The robot's shoulders need a cover from behind. It hides a loudspeaker and a controller, takes knocks from hands, and must let sound and warm air out. One robot is built a year.

It closes over an 8 mm plate; take the plate's front face as y = 0, with the first arm axis at z = 0 and the robot's middle at x = 0. The plate reaches x = ±172.6 between z = −35 and +37, rises to z = 80.6 in the middle, and runs down to z = −178.6 in a lobe about ±78 mm wide, narrowing to ±59.

M4 screws come through the plate from the front at (±68, 66), (±58, −125) and (±166, ±27). The loudspeaker reaches back to y = 53 around z = −112, the controller to y = 38 around z = 53. Flat end plates, 3 mm thick, 68 mm high and spanning y = 5 to 46, sit flush in the shoulder tips at x = ±176.

With one cover to make, a mould is out of the question, and the curved, hollow shape with inner bosses suits powder printing, which needs no supports. PA12 is tough enough for knocks.

The wall is 3 mm. It surrounds the plate's edge with a 0.4 mm gap and hides that edge from the side and from behind. The cover is 100 mm deep in the middle, which leaves 44 mm behind the loudspeaker for leads, and grows shallow towards the shoulder tips.

Eight 12 mm bosses run from the plate to the skin. Each has a 5 mm hole for a threaded insert, because screws cut straight into nylon would wear when the cover comes off often.

Fifteen slots of 14 x 3.5 mm in each flank of the lobe let out sound, and air from the lobe. They are cut right across the cover, so their top row lies at z = −134, which clears the bosses at (±58, −125) by 1.25 mm; at z = −126 it would slit them and take over a third of their section. With these slots alone, all below z = −132, the controller's warm air would gather under the top. Fifteen more of 14 x 3.5 mm therefore go through the back, in rows at z = 62, 69 and 76, each with five slots 20 mm apart from middle to middle, centred on x = 0. Openings in the shoulder tips take the end plates with 0.4 mm of play for glue. A groove 0.8 mm deep crosses the back at z = −85.

The part in build123d (millimetres):

```python
"""Back cover."""

from functools import cache
from build123d import *

PLUS_Y = Rot(90, 0, 0)
SIDES = (1, -1)
HANGING = (Align.CENTER, Align.CENTER, Align.MAX)
AXES = {"x": (1, 0, 0), "y": (0, 1, 0), "z": (0, 0, 1)}
CUT, KEEP = Mode.SUBTRACT, Mode.INTERSECT


def seats(way, *points):
    """Screw seats at these points, all pointing one way."""
    return [Pos(*p) * way for p in points]


def past(pattern, distance):
    """A pattern moved on along its shanks."""
    return [p * Pos(0, 0, -distance) for p in pattern]


SHOULDER_PLATE_T = 8
WING_TIP = 176
WING_H = 76
BACK_DEPTH, BACK_WALL = 100, 3
TORSO = [(0, -182), (62, -182, 40), (76, -100, 80), (82, -WING_H / 2, 34), (WING_TIP, -WING_H / 2), (WING_TIP, WING_H / 2 + 2), (112, WING_H / 2 + 6, 30), (84, 84, 20), (0, 84)]
BACK_SEAM, SEAM = -85, 0.8
back_screws = seats(PLUS_Y, *[(s * x, 0, z) for s in SIDES for x, z in ((68, 66), (58, -125), (WING_TIP - 10, 27), (WING_TIP - 10, -27))])
wing_caps = [Rot(0, 90 - 90 * s, 0) * Pos(WING_TIP, SHOULDER_PLATE_T, 0) for s in SIDES]


def outline(corners):
    """A closed sketch through corners (u, v), or (u, v, radius) where they are rounded."""
    with BuildSketch() as sketch:
        Polygon(*[c[:2] for c in corners], align=None)
        for u, v, radius in (c for c in corners if len(c) == 3):
            fillet(sketch.vertices().sort_by_distance((u, v, 0))[0], radius)
    return sketch.sketch


def both(half):
    """The corners of a symmetric outline, from those of its right half. Points on a straight middle stretch drop out."""
    ends = [c for c, nearby in ((half[0], half[1]), (half[-1], half[-2])) if c[0] == 0 and c[1] == nearby[1]]
    half = [c for c in half if c not in ends]
    return half + [(-c[0], *c[1:]) for c in reversed(half) if c[0]]


def panel(u0, u1, v0, v1, radius=0):
    """A rectangular sketch."""
    return outline([(u, v, radius) if radius else (u, v) for u, v in ((u0, v0), (u1, v0), (u1, v1), (u0, v1))])


def plane(axis, at):
    """The sketch plane across an axis: (y, z) across x, (x, z) across y, (x, y) across z."""
    return {"x": Plane.YZ.offset(at), "y": Plane.XZ.offset(-at), "z": Plane.XY.offset(at)}[axis]


def prism(axis, start, end, sketch, mode=Mode.ADD):
    extrude(plane(axis, start) * sketch, amount=end - start, dir=AXES[axis], mode=mode)


def drill(pattern, d, depth, start=0, mode=CUT):
    """A round hole along each shank of a pattern; with Mode.ADD, a boss."""
    with Locations(*past(pattern, start)):
        Cylinder(d / 2, depth, align=HANGING, mode=mode)


def torso_outline(inset=0.0):
    """The outline of the shoulders and the lobe under them, drawn in by inset."""
    with BuildSketch() as sketch:
        add(outline(both(TORSO)))
        if inset:
            offset(amount=-inset, kind=Kind.INTERSECTION)
    return sketch.sketch


def back_crown(inset=0.0):
    """The back cover from above: deep in the middle, shallow at the tips of the shoulders."""
    return outline(both([(WING_TIP + 20, -1), (WING_TIP + 20, 42 - 1.2 * inset), (78, BACK_DEPTH - inset, 120), (0, BACK_DEPTH - inset)]))


@cache
def make_back_cover():
    with BuildPart() as room:
        prism("y", -1, BACK_DEPTH, torso_outline(BACK_WALL))
        prism("z", -200, 100, back_crown(BACK_WALL), KEEP)
        drill(back_screws, 12, BACK_DEPTH, SHOULDER_PLATE_T)
    with BuildPart() as core:
        prism("y", -1, BACK_DEPTH, torso_outline(SEAM))
        prism("z", -200, 100, back_crown(SEAM), KEEP)
    with BuildPart() as seam:
        prism("z", BACK_SEAM, BACK_SEAM + SEAM, panel(-WING_TIP, WING_TIP, -1, BACK_DEPTH + 1))
        add(core.part, mode=CUT)
    with BuildPart() as p:
        prism("y", 0, BACK_DEPTH + 1, torso_outline())
        prism("z", -200, 100, back_crown(), KEEP)
        add(room.part, mode=CUT)
        add(seam.part, mode=CUT)
        for cap in wing_caps:
            add(cap * make_wing_cap(0.4), mode=CUT)
        with Locations(*[(0, 22 + 20 * column, -134 - 7 * row) for column in range(3) for row in range(5)]):  # vents, below the lobe's bosses
            Box(2 * WING_TIP, 14, 3.5, mode=CUT)
        with Locations(*[(20 * column, BACK_DEPTH, 62 + 7 * row) for column in range(-2, 3) for row in range(3)]):  # outlets for the controller's warm air
            Box(14, 4 * BACK_WALL, 3.5, mode=CUT)
        drill(back_screws, 5, 12, SHOULDER_PLATE_T)
    return p.part


@cache
def make_wing_cap(play=0.0):
    half = WING_H / 2 - BACK_WALL - 1 + play
    with BuildPart() as p:
        prism("x", -BACK_WALL, 0, panel(-3, 38 + 2 * play, -half, half, 3))
    return p.part


result = make_back_cover()
```
